- Upright of a measuring fixture that holds a van body over a vehicle's deck. Sixty a year.
- Datum: centre of its foot, z up.
- Below: a footplate with four M10 screws at (±40, ±40), reaching 21 mm into the column.
- Above, at z 600: a head with four M10 screws on the same pattern, 17 mm deep. Two lugs under the head straddle the column, 121 mm apart.
- On one side: a strut, held at z 380 on the middle line by a 20 mm bolt right through the column.
- The plant's fixture kit clamps on anywhere, from all four sides, with 20 mm bolts at 40 mm pitch.
- Load: 6.1 kN down if only four of eight columns bear, and 0.6 kN sideways, 280 mm above the top.
- Height matters to 0.1 mm.

Since the kit may attach from any side, the column is a solid 120 mm square bar, cross-drilled both ways. Each face has three lines of 20 mm holes at 40 mm pitch, in 13 rows from z 60 to 540. The strut's bolt uses the row at z 380.

Where holes cross, 3,600 mm² of the section is left. The 6.1 kN makes 1.7 MPa there. The side load, 820 mm above the lowest row, gives about 6 MPa on a section modulus of 78,000 mm³, with no help from the strut. So 6061 has ample strength.

The bar is sawn, then both ends are milled square and to length, because they set the height and the tilt of the head. Each end has four M10 threads, 25 mm deep. Their drills stop well short of the first row of holes, whose edge is 50 mm in.

The part in FreeCAD (millimetres):

```python
"""Column."""

import FreeCAD as App
import Part
from FreeCAD import Vector
from itertools import product as crossed

GRID_BORE = 20
COLUMN = 120
COLUMN_L = 600
COLUMN_PITCH = 40
COLUMN_FIRST_ROW = 60
COLUMN_SCREW = 40
PITCH = {3: 0.5, 4: 0.7, 5: 0.8, 6: 1, 8: 1.25, 10: 1.5, 12: 1.75, 16: 2, 20: 2.5}
ORIGIN = Vector(0, 0, 0)
X_AXIS = Vector(1, 0, 0)
Z_AXIS = Vector(0, 0, 1)


def four(x, y=None):
    """The corners of a rectangle about the origin."""
    y = x if y is None else y
    return list(crossed((-x, x), (-y, y)))


def tap_form(d, depth, pitch=None):
    """A blind thread; its drill goes three pitches further."""
    pitch = pitch or PITCH[d]
    core, end = d - pitch, depth + 3 * pitch
    thread = Part.makeCylinder(d / 2, depth)
    drill = Part.makeCylinder(core / 2, end)
    tip = Part.makeCone(core / 2, 0, 0.3 * core, Vector(0, 0, end))
    return thread.multiFuse([drill, tip]).removeSplitter()


def column_holes(length):
    return list(crossed((-COLUMN_PITCH, 0, COLUMN_PITCH), range(COLUMN_FIRST_ROW, length - COLUMN_FIRST_ROW + 1, COLUMN_PITCH)))


length = COLUMN_L

bar = Part.makeBox(COLUMN, COLUMN, length, Vector(-COLUMN / 2, -COLUMN / 2, 0))

bore = Part.makeCylinder(GRID_BORE / 2, COLUMN).rotated(ORIGIN, X_AXIS, 90)
for turn in (0, 90):
    bar = bar.cut([
        bore.translated(Vector(x, COLUMN / 2, z)).rotated(ORIGIN, Z_AXIS, turn)
        for x, z in column_holes(length)
    ])

upward = tap_form(10, 25)
downward = upward.rotated(ORIGIN, X_AXIS, 180)
taps = [upward.translated(Vector(x, y, 0)) for x, y in four(COLUMN_SCREW)]
taps += [downward.translated(Vector(x, y, length)) for x, y in four(COLUMN_SCREW)]
bar = bar.cut(taps)

result = bar
Part.show(result)
```
